This part holds a 300 mm spool of welding wire, and the holder of the wire's conduit, on the side of a robot's swinging turret. It is bolted against two spacers, 24 mm across, by M8 screws 70 mm apart on a level line; from the rear screw, the spool's axis lies 245 behind and 207 above, fixed by one M10 screw, and the conduit holder 408 behind and 312 above, on one M8. Hub and full spool weigh 16 kg, with their middle 61 mm out from the part's face, and a hard stop of the swing adds about 1 g sideways. Spatter and dust are normal; plan on 200 a year.

The spool hangs √(245² + 207²) = 321 mm from the nearer screw, and sideways jolts bend the part across its thickness, so stiffness decides. At 1 g the load is 157 N. A 12 mm plate about 65 wide gives by 157 × 321³ / (3 × 206,000 × 9360) = 0.9 mm. At 6 mm it would give eight times that, about 7 mm, and the spool would nod at every stop. Near the rear screw the jolt brings 157 × 321 / 1560 = 32 MPa. The weight, 67 mm out from the plate's middle and 245 behind the screw, adds at most 157 × 67 / 1560 + 157 × 245 / 8450 = 11. That makes about 44 MPa, so plain S235 will do.

One flat plate reaches all four points, so the laser cuts it whole and it is powder coated. The outline is a band drawn round the two screws and the spool's axis, with 16 and 24 mm radii; it widens toward the screws, where the bending is largest. A slimmer arm runs on to the conduit holder, which carries almost nothing. The holes are 9 mm for M8 and 11 for M10.

The model, in build123d:

```python
"""Spool bracket, lying flat: x runs forward and y up, from the swing's axis and the floor, so that the rear screw is at (-62, 228).
The spool sits on the face at z = 0, and the spacers bear on the face at z = 12."""

import math
from typing import NamedTuple
from build123d import *

STOCK = 3
LEAD_IN = 0.5
O_RING_LEAD = (2, 30)  # length and angle of the lead-in of a bore that an O-ring enters
DRILL_POINT = 0.3  # height of a 118 degree point, in diameters
PITCH = {3: 0.5, 4: 0.7, 5: 0.8, 6: 1, 8: 1.25, 10: 1.5, 12: 1.75, 16: 2}
TAP_DRILL = {3: 2.5, 4: 3.3, 5: 4.2, 6: 5, 8: 6.8, 10: 8.5, 12: 10.2}
CLEARANCE = {3: 3.4, 4: 4.5, 5: 5.5, 6: 6.6, 8: 9, 10: 11, 16: 18}


class Holes(NamedTuple):
    """Like features on places whose z points out of the metal. drill, tap, ream, seat, gland and slot go down by depth; face clears that much above."""

    kind: str
    d: float
    depth: float
    places: list
    length: float = 0  # of a slot, between its centres along x
    pitch: float = 0  # of a fine thread


X, Y, Z = Vector(1, 0, 0), Vector(0, 1, 0), Vector(0, 0, 1)


def facing(way, x=0, y=0, z=0):
    """A place whose z points that way."""
    return Location(Plane((x, y, z), x_dir=Y if abs(way.X) else X, z_dir=way))


def up(place, h):
    return place * Pos(0, 0, h)


def polar(r, degrees):
    return r * math.cos(math.radians(degrees)), r * math.sin(math.radians(degrees))


SIDE_BOSS_X, SIDE_BOSS_Z, SIDE_BOSS_Y, SIDE_BOSS_R = (-62, 8), 228, 98, 12
BOX_PADS, SPOOL_PADS = (Holes("face", 2 * SIDE_BOSS_R + 4, STOCK + 1, [facing(Y * s, x, s * SIDE_BOSS_Y, SIDE_BOSS_Z) for x in SIDE_BOSS_X]) for s in (-1, 1))
SPOOL_TAPS = Holes("tap", 8, 20, SPOOL_PADS.places)
SPOOL_AT, SPOOL_PLATE_T, SPOOL_SPACER = (-307, 435), 12, (24, 9, 70)  # the spacers set the bracket outside the sweep of the elbow
GUIDE_AT = (-470, 540)


def outline(*corners):
    """A polygon of (u, v) or (u, v, radius) corners."""
    points, edges, ends = [Vector(c[0], c[1]) for c in corners], [], []
    for k, corner in enumerate(corners):
        here, r = points[k], corner[2] if len(corner) > 2 else 0
        back, on = (points[k - 1] - here).normalized(), (points[(k + 1) % len(points)] - here).normalized()
        half = math.radians(back.get_angle(on)) / 2
        ends.append((here + back * (r / math.tan(half)), here + (back + on).normalized() * (r / math.sin(half) - r), here + on * (r / math.tan(half))) if r else (here, None, here))
    for (start, middle, end), following in zip(ends, ends[1:] + ends[:1]):
        edges += [Edge.make_three_point_arc(start, middle, end)] if middle else []
        edges += [Edge.make_line(end, following[0])] if (following[0] - end).length > 1e-6 else []
    face = Face(Wire(edges))
    return face if face.normal_at().Z > 0 else -face


def wrapped(circles, inset=0.0):
    """The outline of a band drawn anticlockwise round (u, v, radius) circles; a negative radius is hollow."""
    circles, normals, edges = [(Vector(u, v), r - inset) for u, v, r in circles], [], []
    for (a, ra), (b, rb) in zip(circles, circles[1:] + circles[:1]):
        normals.append(math.degrees(math.atan2((b - a).Y, (b - a).X) - math.acos((ra - rb) / (b - a).length)))
    for k, (centre, r) in enumerate(circles):
        sweep = (normals[k] - normals[k - 1]) % 360 - (360 if r < 0 else 0)
        arc = [centre + Vector(*polar(r, normals[k - 1] + sweep * share)) for share in (0, 0.5, 1)]
        following, reach = circles[(k + 1) % len(circles)]
        edges += [Edge.make_three_point_arc(*arc), Edge.make_line(arc[2], following + Vector(*polar(reach, normals[k])))]
    return Face(Wire(edges))


def stadium(d, length):
    return wrapped([(-length / 2, 0, d / 2), (length / 2, 0, d / 2)])


def prism(face, h0, h1, on=Location(), mode=Mode.ADD):
    extrude(up(on, h0) * face, h1 - h0, dir=Plane(on).z_dir, mode=mode)


def drill_size(holes):
    """The drill and its depth at full diameter."""
    if holes.kind == "tap":
        return holes.d - holes.pitch if holes.pitch else TAP_DRILL[holes.d], holes.depth + 2.5 * (holes.pitch or PITCH[holes.d])
    return (round(holes.d - 0.2, 1), holes.depth + 1) if holes.kind == "ream" else (holes.d, holes.depth)


def machine(*sets):
    """Cuts drilled, tapped and reamed holes, seats with a lead-in, spot faces and slots."""
    for holes in sets:
        r, depth, (drill, drilled), (lead, angle) = holes.d / 2, holes.depth, drill_size(holes), O_RING_LEAD
        point = [(drill / 2, -drilled), (0, -drilled - DRILL_POINT * drill)]
        profile = {"face": [(0, depth), (r, depth), (r, 0), (0, 0)],
                   "seat": [(0, 0.01), (r + LEAD_IN + 0.01, 0.01), (r, -LEAD_IN), (r, -depth), (0, -depth)],
                   "gland": [(0, 0.01), (r + (lead + 0.01) * math.tan(math.radians(angle)), 0.01), (r, -lead), (r, -depth), (0, -depth)],
                   "drill": [(0, 0.01), (r, 0.01), *point]}.get(holes.kind) or [(0, 0.01), (r, 0.01), (r, -depth), (drill / 2, -depth), *point]
        if holes.kind == "slot":
            cutter = Solid.extrude(Pos(0, 0, -depth) * stadium(holes.d, holes.length), Z * (depth + 0.5))
        else:
            cutter = Solid.revolve(Rot(90, 0, 0) * outline(*profile), 360, Axis.Z)
        add([place * cutter for place in holes.places], mode=Mode.SUBTRACT)


SIDE = facing(-Y)  # sketches in x and z; heights toward the viewer


def blank(shape, *holes, slots=(), windows=()):
    """A flat outline less (u, v, d) holes, (u, v, d, length) slots along u, and other windows."""
    with BuildSketch() as flat:
        add(shape)
        for u, v, d in holes:
            with Locations((u, v)):
                Circle(d / 2, mode=Mode.SUBTRACT)
        for u, v, d, length in slots:
            with Locations((u, v)):
                SlotCenterToCenter(length, d, mode=Mode.SUBTRACT)
        for window in windows:
            add(window, mode=Mode.SUBTRACT)
    return flat.sketch.face()


def seen_from(frame, places, d):
    """Holes of that size where the places fall on a blank that lies on the frame."""
    return [((frame.inverse() * p).position.X, (frame.inverse() * p).position.Y, d) for p in places]


def plate(face, thickness, *machined):
    with BuildPart() as piece:
        prism(face, 0, thickness)
        machine(*machined)
    return piece.part


SPOOL_Y = SIDE_BOSS_Y + SPOOL_SPACER[2] + SPOOL_PLATE_T
SPOOL_PLACE = up(SIDE, -SPOOL_Y)


def spool_bracket_blank():
    """Carries the spool and the holder of the wire conduit"""
    (x0, x1), z = SIDE_BOSS_X, SIDE_BOSS_Z
    with BuildSketch() as shape:
        add([wrapped([(x0, z, 16), (x1, z, 16), (*SPOOL_AT, 24)]), wrapped([(*SPOOL_AT, 20), (*GUIDE_AT, 14)])])
    return blank(shape.sketch.face(), *seen_from(SPOOL_PLACE, SPOOL_TAPS.places, CLEARANCE[8]), (*SPOOL_AT, CLEARANCE[10]), (*GUIDE_AT, CLEARANCE[8]))


result = plate(spool_bracket_blank(), SPOOL_PLATE_T)
```
